To uncap vessels, a fixed gripper holds the body while a robot arm pulls the stopper. We need the bracket that holds this gripper above the deck.

Take x = 0 at the gripper's mounting face, positive away from the gripper, y = 0 at its axis and z = 0 on the deck.

- Gripper: axis level at z = 100. Its round flange is 63 mm in diameter, with four holes on a 50 mm circle, at 45 degrees. M6 screws come through from the gripper's side and stand 6 mm out of the flange.
- Deck: two M6 threads at x = 40, y = -25 and 25.

The vessel is held 134 mm in front of the mounting face. It is glass, and the two pads are EPDM rubber with an upright V groove, whose flanks lie 26.6 degrees off the pad's face. At the full 100 N of grip and a friction of 1, which dry rubber can reach on glass, the pads slip at 2 x 1 x 100 / cos 26.6° = 224 N, so that is the most the arm can pull upwards.

Splashes and 70% ethanol reach it. Build rate: 40 a year.

An angle of plate does this job with a single bend. I take 6 mm S235, laser cut, bent and powder coated. The gripper's screws stand out by 6 mm, so this thickness gives their M6 threads a full diameter of hold without nuts, and the screw ends finish flush.

The upright is 80 mm wide and 135 mm high, so the 63 mm flange, whose top is at 131.5, bears all over. The foot runs 60 mm back, away from the gripper, where a driver reaches its screws from above. Its holes are 6.6 mm, for some setting.

An upward pull loads the foot most at its two screw holes, 174 mm behind the vessel: 224 x 174 = 38,976 N mm. The section left there is 66.8 x 6 mm, so the stress is 38,976 / (66.8 x 6² / 6) = 97 MPa, well below the steel's 235. Ribs aren't needed.

The model, in OpenSCAD:

```openscad
// Clamp bracket, drawn at its place in the workstation: the brief's datum is at [1830, 500, 900].

$fn = 96;

Z_DECK = 900;
CLAMP_AT = [1830, 500];  // body clamp for uncapping
CLAMP_H = 100;
CLAMP_T = 6;
TOOL_PCD = 50;  // ISO 9409-1-50-4-M6
WIDTH = 80;
FOOT = 60;
WALL_H = CLAMP_H + 35;
CLAMP_HOLES = [40, 50];  // from the wall's outer face, and between the holes
eps = 1;

function arc(c, r, from, to, n = $fn / 4) =
    [for (i = [0:n]) let (a = from + (to - from) * i / n) c + r * [cos(a), sin(a)]];

// Wall and foot, bent at an inside radius of one thickness
module section(t) {
    bend = [2 * t, 2 * t];
    polygon(concat(
        arc(bend, 2 * t, 180, 270),
        [[FOOT, 0], [FOOT, t]],
        arc(bend, t, 270, 180),
        [[t, WALL_H], [0, WALL_H]]
    ));
}

module drill(d) {
    translate([0, 0, -eps])
        cylinder(d = d, h = CLAMP_T + 2 * eps);
}

translate([CLAMP_AT[0], CLAMP_AT[1], Z_DECK])
    difference() {
        rotate([90, 0, 0])
            linear_extrude(WIDTH, center = true)
                section(CLAMP_T);

        // Clamp screws
        for (s = [-1, 1])
            translate([CLAMP_HOLES[0], s * CLAMP_HOLES[1] / 2, 0])
                drill(6.6);

        // Gripper screws
        translate([0, 0, CLAMP_H])
            rotate([0, 90, 0])
                for (a = [45:90:315])
                    rotate(a)
                        translate([TOOL_PCD / 2, 0, 0])
                            drill(6);
    }
```
